An electric hand needs a soft, grippy skin on its index finger, whose metal core is 4 mm thick, about 7 mm wide at its root and 4 mm near the tip, with four 2.5 mm holes through it. From the finger's pivot, with x toward the tip and y toward the thumb, the core's middle runs through (17, 6), (37, 14.2) and (47, 27.5) to (51.8, 39), and beyond x = 16 it leans 12 degrees toward the middle finger, coming within 4.9 mm of the plane midway between the two. A carrier bears on the core's inner face up to x = 14, a frame eye of 5 mm radius turns on the pivot, and a 5.7 mm screw head sits at (10, 6); the tips may see 185 N, sweat and a glove, and 200 are needed a year.

The skin must yield and grip while the core carries the load, so it is a thin layer of silicone, pressed round the core in a mould that parts along the finger's middle.

It adds 1.8 mm at the core's edges and 2 to 2.6 mm over its faces along most of the blade. The finger becomes at most 11 mm wide and 9.2 mm thick. Near the tip its half thickness falls to 3.9 mm, which leaves about 2 mm between two such fingers.

Silicone does not bond reliably to metal without a primer. It therefore flows through the core's four holes and ties both faces together, so a hard pinch should not peel it off.

At the root the inner face stays bare up to x = 14.5, so the core sits metal to metal on its carrier. A 12.4 mm opening clears the frame's eye, and a 6.2 mm one lets the screw in.

The part in FreeCAD (millimetres):

```python
"""Index cover, drawn in its place in the hand.

The finger's pivot is at x = -52, y = 3. The tip lies toward -x and the thumb toward -y; z = 0 is the plane midway between index and middle finger.
"""

import math
import FreeCAD as App
import Part
from FreeCAD import Vector

UP = Vector(0, 0, 1)
FRONT = Vector(0, -1, 0)
SIDES = (1, -1)


def polar(radius, angle, centre=(0, 0)):
    return centre[0] + radius * math.cos(math.radians(angle)), centre[1] + radius * math.sin(math.radians(angle))


def bearing_to(a, b):
    return math.degrees(math.atan2(b[1] - a[1], b[0] - a[0]))


FINGER_PIVOT = (-52, 3)
SIDE_IN = 14.5
SIDE_T = 2.5
SIDE_OUT = SIDE_IN + SIDE_T
FINGER_SCREW, FINGER_BEND, FINGER_LEAN = (-62, -3), -68, 12
FINGER_ROWS = [(-55.5, -3, 3.6, 3.4), (-58, -3, 4.8, 4.2), (-63, -3, 5.3, 4.5), (-69, -3, 5.3, 4.5), (-76, -4, 5.5, 4.6),
               (-83, -6.8, 5.5, 4.6), (-89, -11.2, 5.2, 4.5), (-94.5, -17.5, 4.9, 4.4), (-99, -24.5, 4.6, 4.3),
               (-102, -31, 4.3, 4.2), (-103.8, -36, 3.9, 3.9), (-104.8, -39.3, 2.9, 2.9), (-105.2, -40.7, 1.2, 1.2)]
DIGIT_FULLNESS, PAD = 2.7, 1.8
CORE_T = 4
CORE_BEND_R = 10
EYE_R = 5.5
NOSE_R = 3.8
CORE_PLAY = 0.25  # gap between the core's outer face and the frame, for what the sheet's thickness varies
CORE_IN = SIDE_IN - CORE_PLAY - CORE_T
KEY_HOLE = 2.5


def lever(a, ra, b, rb):
    """The outline round two eyes (centre, radius), joined by tangents."""
    way, spread = bearing_to(a, b), math.degrees(math.acos((ra - rb) / math.dist(a, b)))
    a1, a2, a3 = (Vector(*polar(ra, way + turn, a)) for turn in (spread, 180, -spread))
    b1, b2, b3 = (Vector(*polar(rb, way + turn, b)) for turn in (-spread, 0, spread))
    outline = [Part.Arc(a1, a2, a3), Part.LineSegment(a3, b1), Part.Arc(b1, b2, b3), Part.LineSegment(b3, a1)]
    return Part.Face(Part.Wire([curve.toShape() for curve in outline]))


def oval(at, way, wide, high, full, count=24):
    """A section between ellipse (2) and rectangle, square to the heading way, reaching wide to each side and high both ways."""
    across = Vector(*polar(1, way + 90))
    points = []
    for k in range(count):
        c, s = polar(1, 360 * k / count - 80)
        r = (abs(c) ** full + abs(s) ** full) ** (-1 / full)
        points.append(at + across * (r * c * wide) + UP * (r * s * high))
    curve = Part.BSplineCurve()
    curve.interpolate(Points=points, PeriodicFlag=True, Parameters=[float(k) for k in range(count + 1)])
    return Part.Wire([curve.toShape()])


def knuckle():
    """The hub and nose at the core's root, which the carrier under it shares."""
    return lever(FINGER_PIVOT, EYE_R, FINGER_SCREW, NOSE_R)


def headings(rows):
    return [bearing_to(rows[max(k - 1, 0)], rows[min(k + 1, len(rows) - 1)]) for k in range(len(rows))]


def digit(rows, height):
    """A digit's outer body; height gives z of its middle at each x."""
    sections = [oval(Vector(x, y, height(x)), way, wide, high, DIGIT_FULLNESS, 16)
                for (x, y, wide, high), way in zip(rows, headings(rows))]
    return Part.makeLoft(sections, True, False, False, 8)


def blade(rows, first, last, start):
    """The plan of a digit's core: its rows from first to last, less the pad all round."""
    ways = headings(rows)
    edges = []
    for side, point in zip(SIDES, start):
        edge = [Vector(*point)]
        for (x, y, wide, _), way in list(zip(rows, ways))[first:last + 1]:
            edge.append(Vector(*polar(side * (wide - PAD), way + 90, (x, y))))
        edges.append(edge)
    splines = []
    for edge in edges:
        curve = Part.BSplineCurve()
        curve.interpolate(edge)
        splines.append(curve.toShape())
    tip = Part.Arc(edges[0][-1], Vector(*polar(rows[last][2] - PAD, ways[last], rows[last])), edges[1][-1]).toShape()
    root = Part.LineSegment(edges[1][0], edges[0][0]).toShape()
    return Part.Face(Part.Wire([splines[0], tip, splines[1], root]))


CORE_W = 2 * (FINGER_ROWS[3][2] - PAD)
CORE_SETBACK = (CORE_BEND_R + CORE_T / 2) * math.tan(math.radians(FINGER_LEAN / 2))


def finger_height(x):
    return CORE_IN + CORE_T / 2 - max(FINGER_BEND - CORE_SETBACK - x, 0) * math.tan(math.radians(FINGER_LEAN))


def finger_blade():
    """The part of the core beyond the bend, lying flat with its root on the bend's start."""
    stretch = 1 / math.cos(math.radians(FINGER_LEAN))
    rows = [(FINGER_BEND + (x - FINGER_BEND + 2 * CORE_SETBACK) * stretch, *rest) for x, *rest in FINGER_ROWS]
    return blade(rows, 4, len(rows) - 3, [(FINGER_BEND, FINGER_SCREW[1] - side * CORE_W / 2) for side in SIDES])


def core_holes():
    lean = Vector(math.sin(math.radians(FINGER_LEAN)), 0, -math.cos(math.radians(FINGER_LEAN)))
    return [Part.makeCylinder(KEY_HOLE / 2, 1.2 * CORE_T, Vector(x, y, finger_height(x)) - lean * (CORE_T * 0.6), lean)
            for x, y, *_ in FINGER_ROWS[5:9]]


def finger_core():
    hinge = Vector(FINGER_BEND, 0, CORE_IN - CORE_BEND_R)
    lift, thick = Vector(0, 0, CORE_IN), Vector(0, 0, CORE_T)
    hub = knuckle().translated(lift).extrude(thick)
    corner = Vector(FINGER_BEND, FINGER_SCREW[1] - CORE_W / 2, CORE_IN)
    root = Part.makeBox(FINGER_SCREW[0] - FINGER_BEND, CORE_W, CORE_T, corner)
    width = Vector(0, CORE_W, 0)
    end = Part.Face(Part.makePolygon([corner, corner + width, corner + width + thick, corner + thick, corner]))
    bend = end.revolve(hinge, FRONT, FINGER_LEAN)
    beyond = finger_blade().translated(lift).extrude(thick).rotated(hinge, FRONT, FINGER_LEAN)
    core = hub.multiFuse([root, bend, beyond]).removeSplitter()
    for hole in core_holes():
        core = core.cut(hole)
    return core


def finger_cover():
    cover = digit(FINGER_ROWS, finger_height)
    cover = cover.cut(Part.makeBox(-(FINGER_BEND + 1.5), 40, CORE_IN, Vector(FINGER_BEND + 1.5, -20, 0)))
    cover = cover.cut(Part.makeCylinder(EYE_R + 0.7, 2 * SIDE_OUT, Vector(*FINGER_PIVOT, 0)))
    cover = cover.cut(Part.makeCylinder(6.2 / 2, 2 * SIDE_OUT, Vector(*FINGER_SCREW, 0)))
    cover = cover.cut(finger_core())
    return max(cover.Solids, key=lambda solid: solid.Volume)


result = finger_cover()
Part.show(result)
```
